This is the tool that touches the workpiece in an 80 kN electric press. It presses bearings and bushes home, and the operator changes it when it is worn or when the job changes.

It sits on a steel adapter, whose top face is the datum. The face is 78 mm across, with a central bore 30 H7, 22 mm deep, chamfered 1 mm. Three M5 threads, 14 deep, lie on a 60 mm circle.

It must offer a flat round working face at least 40 mm across, at least 45 mm beyond the datum. The load is 85 kN at most, pushing along the axis, ten million times; the screws never pull more than the punch's weight. Yearly need: 80.

Repeated contact with hard workpieces asks for a hard face, so the punch is tool steel O1. It is turned and drilled soft, hardened through, then ground on shank, seat and tip.

Force must go into the adapter's face and not into the bore's floor. The shank is therefore 20 mm long in a 22 mm bore and only centres, at 29.96 mm across. A collar of 77 mm takes the load: 85,300 N on about 3,660 mm² of seat is 23 MPa.

The body is 46 mm across and ends 53 mm above the seat. Less its 1 mm chamfer, the working face is 44 mm, with 85,300 / 1,520 = 56 MPa.

The collar is 13 mm thick. Three 5.5 mm holes on the 60 circle leave an M5 head nearly 2 mm clear of the body's chamfered foot, so a hex key goes in straight.

CAD program (FreeCAD, mm):

```python
"""Punch."""

import math
import FreeCAD as App
import Part
from FreeCAD import Vector

CLEARANCE = {2: 2.2, 4: 4.5, 5: 5.5, 6: 6.6, 8: 9, 10: 11}
PILOT_PLAY = 0.04
EDGE, LEAD_IN = 0.5, 1
SHANK_D = 30
SHANK_L = 20
PUNCH_D, PUNCH_H, PUNCH_COLLAR_D = 46, 53, 77
PUNCH_COLLAR_T, PUNCH_CIRCLE = 13, 60
PUNCH_SCREWS = 3


def contour(*corners):
    """A turned contour of (diameter, z) points; a third number chamfers that corner. The ends meet the end faces."""
    points = []
    for before, (d, z, *cut), after in zip((None, *corners), corners, (*corners[1:], None)):
        for other in (before, after) if cut else ():
            if other is None:
                points.append((d - 2 * cut[0], z))
            else:
                part = abs(cut[0]) / math.hypot((other[0] - d) / 2, other[1] - z)
                points.append((d + (other[0] - d) * part, z + (other[1] - z) * part))
        points += [] if cut else [(d, z)]
    return points


def section(outside):
    """Half section between the axis and a contour that runs upward."""
    points = outside + [(0, outside[-1][1]), (0, outside[0][1])]
    return Part.Face(Part.makePolygon([Vector(d / 2, 0, z) for d, z in points + points[:1]]))


def circle_of(d, count, start=0):
    return [(d / 2 * math.cos(a), d / 2 * math.sin(a)) for a in (math.radians(start + 360 * k / count) for k in range(count))]


PUNCH_HOLES = circle_of(PUNCH_CIRCLE, PUNCH_SCREWS)
PUNCH_OUTSIDE = contour((SHANK_D - PILOT_PLAY, -SHANK_L, LEAD_IN), (SHANK_D - PILOT_PLAY, 0, EDGE), (PUNCH_COLLAR_D, 0, EDGE),
                        (PUNCH_COLLAR_D, PUNCH_COLLAR_T, LEAD_IN),
                        (PUNCH_D, PUNCH_COLLAR_T, LEAD_IN), (PUNCH_D, PUNCH_H, LEAD_IN))

punch = section(PUNCH_OUTSIDE).revolve(Vector(0, 0, 0), Vector(0, 0, 1), 360)
holes = [Part.makeCylinder(CLEARANCE[5] / 2, SHANK_L + PUNCH_H, Vector(x, y, -SHANK_L)) for x, y in PUNCH_HOLES]
punch = punch.cut(holes)

result = punch
Part.show(result)
```
